Underside of a toy quadcopter's chassis, holding motors, cell and main legs. In mm: x aft, z up from the floor, origin midway between front and rear rotors.
- Motors 7 × 16.5, lower end z 14, at (±47.5, 0), (2, ±39). Two 0.7 leads leave each lower end and run inward along the arm.
- Cell 28 × 20 × 8, centred x 9.6, underside z 16.8, changed from below. Its two 1.6 leads leave sideways at x -2.6, y 10, z 18.6 and 20.6.
- Its door: pivots 1.6 diameter at x -6.4, z 17.5, y ±8.2 to 10.2; catch 10 wide, hooking at x 28.5, z 17.8.
- Lid at z 26.2, screwed at (-19, ±8), (16, ±13.4). Two stirrups a motor, square to the arm, 4.6 from its axis; openings 1.7 wide, bar tops z 20.55. Two fingers, 1.75 × 1.85, reach down to z 18.45 and shut the door's pivots in.
- Legs at (44.5, ±31), 3 N upward each: tenon 2.8 square, 5.6 long, ribs 3.1 across, shoulder z 23.3. A hook needs an edge 3.2 outboard at z 26.2.
- Switch handle 1.5 square, travel 2 crosswise, at x -18.3; battery socket 3.6 × 5.9 at (-12.8, 5.2).
- As light as possible; 100,000 yearly.

PP is light and tough, and it lets tight fits give a little instead of cracking. At this volume a two-part injection mould pays, so everything is shaped to open upward or downward without slides.

The wall is mostly 0.9. Troughs 5 wide and 3.9 deep run out to the motors, because a channel is far stiffer than a flat strip of the same mass. Each motor stands in a cup whose four ribs, at 6.8, crush on the 7 mm can.

Ribs 5.4 long on the cups start with a ramp that springs the lid's stirrups outward, and the bars latch under their ends.

The legs stand clear of the box, so a beam reaches out to each. It is 2.2 wide and tapers from 6 deep. At 3 N the stress peaks near 6 MPa, about 16 mm from the leg. The leg sockets are 3.0 square, and a flange beside each gives the hook its edge.

The door's pivots drop into seats open at the top.

CAD program (FreeCAD, mm):

```python
"""Lower shell."""

import math
import FreeCAD as App
import Part
from FreeCAD import Vector

ROTOR_X, SIDE_X, SIDE_Y = 47.5, 2, 39
ROTORS = {"front": (-ROTOR_X, 0, 180, 1), "left": (SIDE_X, -SIDE_Y, 270, -1), "rear": (ROTOR_X, 0, 0, 1), "right": (SIDE_X, SIDE_Y, 90, -1)}
MOTOR_L = 16.5
MOTOR_TOP = 30.5
CELL_L = 28
CELL_X = 9.6
CELL_PLAY = 0.4
CELL_FRONT, CELL_REAR = CELL_X - CELL_L / 2, CELL_X + CELL_L / 2
BAY_H = 9.4
WALL = 0.9
DRAFT = 1
DEEP_DRAFT = 0.6
LEAD_IN = 0.3
SPLIT_Z = 26.2
FLOOR_Z = SPLIT_Z - BAY_H
BOX_FRONT, BOX_END, BOX_W, BOX_R, BOX_BOTTOM = CELL_FRONT - 4.9, CELL_REAR + 6.9, 22.8, 1.8, FLOOR_Z - WALL  # battery box
OPENING_INSET = WALL + BAY_H * math.tan(math.radians(DRAFT))
PORCH_BOTTOM, PORCH_PLAN = 23.6, [(-23.4, 5.8), (-16, 5.8), (-16, 9.8), (BOX_FRONT + 2 * BOX_R, 9.8)]  # the tray round switch and battery socket
ARM_W, ARM_BOTTOM, ARM_BLEND, TROUGH_END = 5, 22.3, 1.2, -20.6
CUP_D = 9.1
GRIP_L = 2.9
CUP_FLOOR = MOTOR_TOP - MOTOR_L
CUP_CRUSH_D = 6.8
CRUSH_R = 0.5
SNAP_W = 1.4
SNAP_L = 5.4
SNAP_GRIP = 0.45
SNAP_PLAY = 0.15
SNAP_RAMP_IN = 0.4
SNAP_RAMP_L = 1.2
SNAP_OUTER = CUP_D / 2 + SNAP_GRIP + SNAP_PLAY
FOOT_D, FOOT_BOTTOM, FOOT_SOLE, LEAD_DUCT_W, LEAD_DUCT_R = 6, 11, 1, 4.2, 5.9
CLIPS_AT, CLIP_GAP = (8.5, 15), 1.35  # slits in each trough pinch the motor's leads
POST_X = 19
POST_Y = 8
POST_D = 3.8
LUG_X = 16
LUG_Y = 13.4
LUG_T = 1.2
BOSS_D = 3.2
CLEAR_D = 1.6
OUTRIGGER_W, OUTRIGGER_H = 2.2, 6  # from the box's rear corners to the legs
KNUCKLE_R = 1.6
STUB_D = 1.6
STUB_PLAY = 0.15
HINGE_X, HINGE_Z = CELL_FRONT - CELL_PLAY - KNUCKLE_R, BOX_BOTTOM + KNUCKLE_R
SEAT_Y, SEAT_TOP = 8.4, HINGE_Z + 2.4  # each pivot lies in an open seat of the shell, and a finger of the lid shuts it in
SHELF_X, SHELF_T = CELL_REAR + CELL_PLAY, 1
CATCH_X = SHELF_X + 4.5
CATCH_W = 10
CATCH_ROOM = 0.8
MAIN_X, MAIN_Y = 44.5, 31  # the main legs
TENON = 3
LEG_SOCKET, LEG_SOCKET_BOTTOM, LEG_SOCKET_TOP = TENON + 2 * WALL, SPLIT_Z - GRIP_L, SPLIT_Z + GRIP_L
LEDGE_Y = 3.2
FLANGE_W = 11.4
LEAD_D = 0.7
LEAD_BEND = 2.15
LEAD_PAIR = 0.72
CELL_PLUG = dict(length=5.9, width=3.6, height=7, mated=10.5, wall=0.5)  # BT2.0, 2.0 pitch
POWER_AT = (-12.8, 5.2)
POWER_PLAY = 0.3
CELL_LEAD_X = CELL_FRONT + 1.8
LEAD_NOTCH = (2.4, 5.6)
SWITCH_X = -18.3
SWITCH_TRAVEL = 2
HANDLE = 1.5
SLOT_SPARE = 0.45  # the slot takes the handle in either position
UP = Vector(0, 0, 1)
ROTOR_PLACES = [App.Placement(Vector(x, y, 0), App.Rotation(UP, angle)) for x, y, angle, _ in ROTORS.values()]  # local +X points outward along the arm
SNAP_PLACES = [place * App.Placement(Vector(), App.Rotation(UP, turn)) for place in ROTOR_PLACES for turn in (-90, 90)]
POSTS = [(i * POST_X, j * POST_Y) for i in (-1, 1) for j in (-1, 1)]
REAR_LUGS = [(LUG_X, -LUG_Y), (LUG_X, LUG_Y)]
LUGS = POSTS[:2] + REAR_LUGS  # the shell's front screws go into the feet of the lid's front posts
LEGS = [(MAIN_X, -MAIN_Y), (MAIN_X, MAIN_Y)]


def at(places, shape):
    """Copies of a shape, one at each place."""
    return [shape.transformed(place.toMatrix()) for place in places]


def left_and_right(shape):
    return [shape, shape.mirror(Vector(0, 0, 0), Vector(0, 1, 0))]


def beyond(point, normal):
    """A block on the side of a plane to which its normal points."""
    block = Part.makeBox(100, 100, 100, Vector(-50, -50, 0))
    return block.transformed(App.Placement(point, App.Rotation(UP, normal)).toMatrix())


def both_sides(half):
    """A whole outline, anticlockwise, from the corners (x, y, radius) of its right half, nose first."""
    return [(x, -y, r) for x, y, r in half] + [(x, y, r) for x, y, r in half[::-1]]


def rectangle(length, width, radius=0.0, x=0.0, y=0.0):
    """The outline of a rectangle centred on (x, y)."""
    return [(x + i * length / 2, y + j * width / 2, radius) for i, j in ((-1, -1), (1, -1), (1, 1), (-1, 1))]


def extrude_drafted(corners, z, amount, angle=0.0):
    """Extrudes an anticlockwise outline along Z with draft: a positive angle narrows it as it goes."""
    rise = Vector(0, 0, amount)
    inset = abs(amount) * math.tan(math.radians(angle))
    sides, start_rim, end_rim, joints = [], [], [], []
    for before, (x, y, radius), after in zip(corners[-1:] + corners[:-1], corners, corners[1:] + corners[:1]):
        corner = Vector(x, y, z)
        along = (corner - Vector(before[0], before[1], z)).normalize()
        onward = (Vector(after[0], after[1], z) - corner).normalize()
        in_a, in_b = Vector(-along.y, along.x, 0), Vector(-onward.y, onward.x, 0)
        mitre = (in_a + in_b) * (1 / (1 + in_a.dot(in_b)))
        if not radius:
            end = corner + mitre * inset + rise
            joints.append((corner, end, corner, end))
            continue
        turn = along.cross(onward)
        bend = math.copysign(radius, turn.z)  # negative in an inside corner
        centre = corner + mitre * bend
        ways = (in_a, (in_a + in_b).normalize(), in_b)
        low = [centre - way * bend for way in ways]
        high = [centre - way * (bend - inset) + rise for way in ways]
        start_rim.append(Part.Arc(*low).toShape())
        end_rim.append(Part.Arc(*high).toShape())
        sides.append(Part.makeLine(low[0], high[0]).revolve(centre, turn, math.degrees(along.getAngle(onward))))
        joints.append((low[0], high[0], low[2], high[2]))
    for (_, _, a, b), (c, d, _, _) in zip(joints, joints[1:] + joints[:1]):
        if (c - a).Length > 1e-6:  # the ends of a slot have no straight part
            start_rim.append(Part.makeLine(a, c))
            end_rim.append(Part.makeLine(b, d))
            sides.append(Part.Face(Part.makePolygon([a, c, d, b, a])))
    caps = [Part.Face(Part.Wire(Part.sortEdges(rim)[0])) for rim in (start_rim, end_rim)]
    return Part.makeSolid(Part.Shell(sides + caps))


def drafted_disc(radius, bottom):
    """A round boss from the split down to its bottom."""
    depth = SPLIT_Z - bottom
    return Part.makeCone(radius, radius - depth * math.tan(math.radians(DEEP_DRAFT)), depth, Vector(0, 0, SPLIT_Z), Vector(0, 0, -1))


def leg_flanges():
    """The flanges round the leg sockets; the outboard edge is the ledge for the hook."""
    plan = rectangle(FLANGE_W, FLANGE_W / 2 + LEDGE_Y, 1.5, MAIN_X, MAIN_Y + (LEDGE_Y - FLANGE_W / 2) / 2)
    return left_and_right(extrude_drafted(plan, SPLIT_Z, -LUG_T))


def crush_ribs(bore):
    """Four ribs that stand on the floor of a motor cup and run out in a lead-in."""
    ribs = []
    for angle in (45, 135, 225, 315):
        a, r = math.radians(angle), bore / 2 + CRUSH_R
        rib = Part.makeCylinder(CRUSH_R, GRIP_L, Vector(r * math.cos(a), r * math.sin(a), CUP_FLOOR))
        ribs.append(rib.makeChamfer(LEAD_IN, [e for e in rib.Edges if e.BoundBox.ZMin > CUP_FLOOR + GRIP_L - 0.01]))
    return Part.makeCompound(ribs)


def power_window():
    """The guide round the battery socket, in plan."""
    return rectangle(CELL_PLUG["width"] + 2 * POWER_PLAY, CELL_PLUG["length"] + 2 * POWER_PLAY, POWER_PLAY, *POWER_AT)


def box_plan(inset=0.0):
    return rectangle(BOX_END - BOX_FRONT - 2 * inset, BOX_W - 2 * inset, BOX_R - inset, (BOX_FRONT + BOX_END) / 2)


def shell_form(inset=0.0):
    """The lower shell's outside; with inset, the room in it."""
    box = extrude_drafted(box_plan(inset), SPLIT_Z, BOX_BOTTOM + inset - SPLIT_Z, DRAFT)

    arm, side, end, blend = ARM_W / 2 - inset, BOX_W / 2 - inset, BOX_END - inset, ARM_BLEND + inset
    troughs = both_sides([
        (SIDE_X - ARM_W, side, 0), (SIDE_X - arm, side, blend), (SIDE_X - arm, SIDE_Y, 0),
        (SIDE_X + arm, SIDE_Y, 0), (SIDE_X + arm, side, blend), (BOX_END - 2 * BOX_R, side, 0),
        (end, BOX_W / 2 - 2 * BOX_R, 0), (end, arm, blend), (ROTOR_X, arm, 0),
    ])
    front_trough = both_sides([(-ROTOR_X, arm, 0), (TROUGH_END - inset, arm, 0)])  # the front trough ends in the tray, ahead of the switch
    form = [extrude_drafted(plan, SPLIT_Z, ARM_BOTTOM + inset - SPLIT_Z, DRAFT) for plan in (troughs, front_trough)]

    tray = both_sides([(x + inset, y - inset, WALL) for x, y in PORCH_PLAN])
    form.append(extrude_drafted(tray, SPLIT_Z, PORCH_BOTTOM + inset - SPLIT_Z, DRAFT))

    # motor cups, feet, and the ducts in which the leads turn upward
    sole = FOOT_BOTTOM + FOOT_SOLE * bool(inset)
    cup = drafted_disc(CUP_D / 2 - inset, CUP_FLOOR - WALL + inset)
    foot = drafted_disc(FOOT_D / 2 - inset, sole)
    duct = both_sides([(inset - LEAD_DUCT_R, LEAD_DUCT_W / 2 - inset, 0), (0, LEAD_DUCT_W / 2 - inset, 0)])
    duct = extrude_drafted(duct, SPLIT_Z, sole - SPLIT_Z, DEEP_DRAFT)
    form += at(ROTOR_PLACES, cup.multiFuse([foot, duct]))
    return box.multiFuse(form).removeSplitter()


def outrigger():
    """The right one: a beam that is deepest at the box's corner and tapers to the leg's socket."""
    root, leg = Vector(BOX_END - BOX_R, BOX_W / 2 - BOX_R, 0), Vector(MAIN_X, MAIN_Y, 0)
    out = (leg - root).normalize()
    across = UP.cross(out)
    heel = root + out * BOX_R + Vector(0, 0, SPLIT_Z - OUTRIGGER_H)
    toe = leg + Vector(0, 0, LEG_SOCKET_BOTTOM) - out * (LEG_SOCKET * 0.75)
    half = across * (OUTRIGGER_W / 2)
    plan = [(p.x, p.y, 0) for p in (root - half, leg - half, leg + half, root + half)]
    beam = extrude_drafted(plan, SPLIT_Z, -OUTRIGGER_H, DEEP_DRAFT)
    return beam.common(beyond(toe, (toe - heel).cross(across)))


def lead_clip():
    """Two jaws across a trough, with a lead-in."""
    profile = [(CLIP_GAP / 2, ARM_BOTTOM + WALL), (ARM_W / 2 - WALL / 2, ARM_BOTTOM + WALL), (ARM_W / 2 - WALL / 2, SPLIT_Z - 0.2),
               (CLIP_GAP / 2 + LEAD_IN, SPLIT_Z - 0.2), (CLIP_GAP / 2, SPLIT_Z - 0.2 - LEAD_IN)]
    points = [Vector(-WALL / 2, y, z) for y, z in profile]
    jaw = Part.Face(Part.makePolygon(points + points[:1])).extrude(Vector(WALL, 0, 0))
    return Part.makeCompound(left_and_right(jaw))


def stirrup_rib():
    """It stands on a motor cup, along +X; its ramp springs the lid's stirrup outward."""
    plan = both_sides([(SNAP_OUTER - SNAP_GRIP - WALL, SNAP_W / 2, 0), (SNAP_OUTER, SNAP_W / 2, 0)])
    rib = extrude_drafted(plan, SPLIT_Z, -SNAP_L, DEEP_DRAFT)
    return rib.cut(beyond(Vector(SNAP_OUTER - SNAP_RAMP_IN, 0, SPLIT_Z), Vector(SNAP_RAMP_L, 0, SNAP_RAMP_IN)))


def stub_slots():
    """The open seats of the door's pivots."""
    r, reach = STUB_D / 2 + STUB_PLAY / 2, BOX_W / 2 - OPENING_INSET
    points = [Vector(HINGE_X + x, -reach, z) for x, z in (
        (r, HINGE_Z), (r, SEAT_TOP - LEAD_IN), (r + LEAD_IN, SEAT_TOP),
        (-r - LEAD_IN, SEAT_TOP), (-r, SEAT_TOP - LEAD_IN), (-r, HINGE_Z))]
    bottom = Part.Arc(points[-1], Vector(HINGE_X, -reach, HINGE_Z - r), points[0]).toShape()
    profile = Part.Wire([bottom] + Part.makePolygon(points).Edges)
    return Part.Face(profile).extrude(Vector(0, 2 * reach, 0))


shell = shell_form()

# screw lugs, and the flanges over the legs
additions = [
    extrude_drafted(rectangle(BOSS_D, 2 * LUG_Y + BOSS_D, BOSS_D / 2, LUG_X), SPLIT_Z, -LUG_T),
    extrude_drafted(rectangle(POST_D + 3, 2 * POST_Y + POST_D, POST_D / 2 - 0.1, -POST_X + 1.5), SPLIT_Z, -LUG_T),
]
additions += leg_flanges()
additions += left_and_right(outrigger())
# square sockets for the main legs
for end in (LEG_SOCKET_BOTTOM, LEG_SOCKET_TOP):
    for x, y in LEGS:
        additions.append(extrude_drafted(rectangle(LEG_SOCKET, LEG_SOCKET, WALL, x, y), SPLIT_Z, end - SPLIT_Z, DRAFT))
shell = shell.multiFuse(additions).removeSplitter()
for x, y in LUGS:
    shell = shell.cut(Part.makeCylinder(CLEAR_D / 2, LUG_T, Vector(x, y, SPLIT_Z - LUG_T)))
for x, y in LEGS:
    shell = shell.cut(Part.makeBox(TENON, TENON, 2 * GRIP_L, Vector(x - TENON / 2, y - TENON / 2, SPLIT_Z - GRIP_L)))
    shell = shell.cut(extrude_drafted(rectangle(TENON, TENON, 0, x, y), LEG_SOCKET_BOTTOM + LEAD_IN, -LEAD_IN, -35))
shell = shell.multiFuse(at(SNAP_PLACES, stirrup_rib())).removeSplitter()
shell = shell.cut(shell_form(WALL))

shell = shell.multiFuse(at(ROTOR_PLACES, crush_ribs(CUP_CRUSH_D))).removeSplitter()
# lead-in for the motors
lead_in = Part.makeCone(CUP_D / 2 - WALL - LEAD_IN / 3, CUP_D / 2 - WALL + 2 * LEAD_IN / 3, 2 * LEAD_IN, Vector(0, 0, SPLIT_Z - 2 * LEAD_IN))
# the leads turn in a vent of the sole, where they can be seen
vent = extrude_drafted(rectangle(2 * LEAD_BEND, LEAD_PAIR + 2 * LEAD_D, 0.5, -LEAD_BEND), FOOT_BOTTOM, FOOT_SOLE)
for tool in at(ROTOR_PLACES, lead_in) + at(ROTOR_PLACES, vent):
    shell = shell.cut(tool)
clip_places = [place * App.Placement(Vector(-inward, 0, 0), App.Rotation()) for place in ROTOR_PLACES for inward in CLIPS_AT]
shell = shell.multiFuse(at(clip_places, lead_clip())).removeSplitter()

# door opening
shell = shell.cut(extrude_drafted(box_plan(OPENING_INSET), FLOOR_Z, -WALL))
# slot for the switch's handle, and the window for the battery socket
switch_slot = rectangle(HANDLE + 2 * SLOT_SPARE, HANDLE + SWITCH_TRAVEL + 2 * SLOT_SPARE, SLOT_SPARE, SWITCH_X)
for plan in (switch_slot, power_window()):
    shell = shell.cut(extrude_drafted(plan, ARM_BOTTOM, PORCH_BOTTOM + WALL - ARM_BOTTOM))
# seats of the door's pivots, which also stop the cell
seat_front, seat_rear, seat_side = BOX_FRONT + WALL, CELL_FRONT - CELL_PLAY / 2, BOX_W / 2 - WALL
seat = [(seat_front, SEAT_Y, 0), (seat_rear, SEAT_Y, 0), (seat_rear, seat_side, 0), (seat_front, seat_side, 0)]
seat = extrude_drafted(seat, BOX_BOTTOM, SEAT_TOP - BOX_BOTTOM, DEEP_DRAFT)
shell = shell.multiFuse(left_and_right(seat)).removeSplitter()
shell = shell.cut(stub_slots())
# the shelf stops door and cell, and takes the catch
shelf = Part.makeBox(BOX_END - WALL - SHELF_X, BOX_W - 2 * WALL, SHELF_T, Vector(SHELF_X, WALL - BOX_W / 2, FLOOR_Z))
catch_w = CATCH_W + 2 * CATCH_ROOM
shelf = shelf.cut(Part.makeBox(CATCH_X - SHELF_X, catch_w, SHELF_T, Vector(SHELF_X, -catch_w / 2, FLOOR_Z)))
shell = shell.fuse(shelf).removeSplitter()
# notch for the cell's leads
foot_half = (LEAD_NOTCH[0] + LEAD_IN) / 2
head_half = foot_half - LEAD_NOTCH[1] / math.tan(math.radians(88))
points = [Vector(CELL_LEAD_X + x, BOX_W / 2, BOX_BOTTOM + z) for x, z in (
    (-foot_half, 0), (foot_half, 0), (head_half, LEAD_NOTCH[1]), (-head_half, LEAD_NOTCH[1]))]
notch = Part.Face(Part.makePolygon(points + points[:1])).extrude(Vector(0, -OPENING_INSET - 0.1, 0))
shell = shell.cut(notch)

result = shell.removeSplitter()
Part.show(result)
```
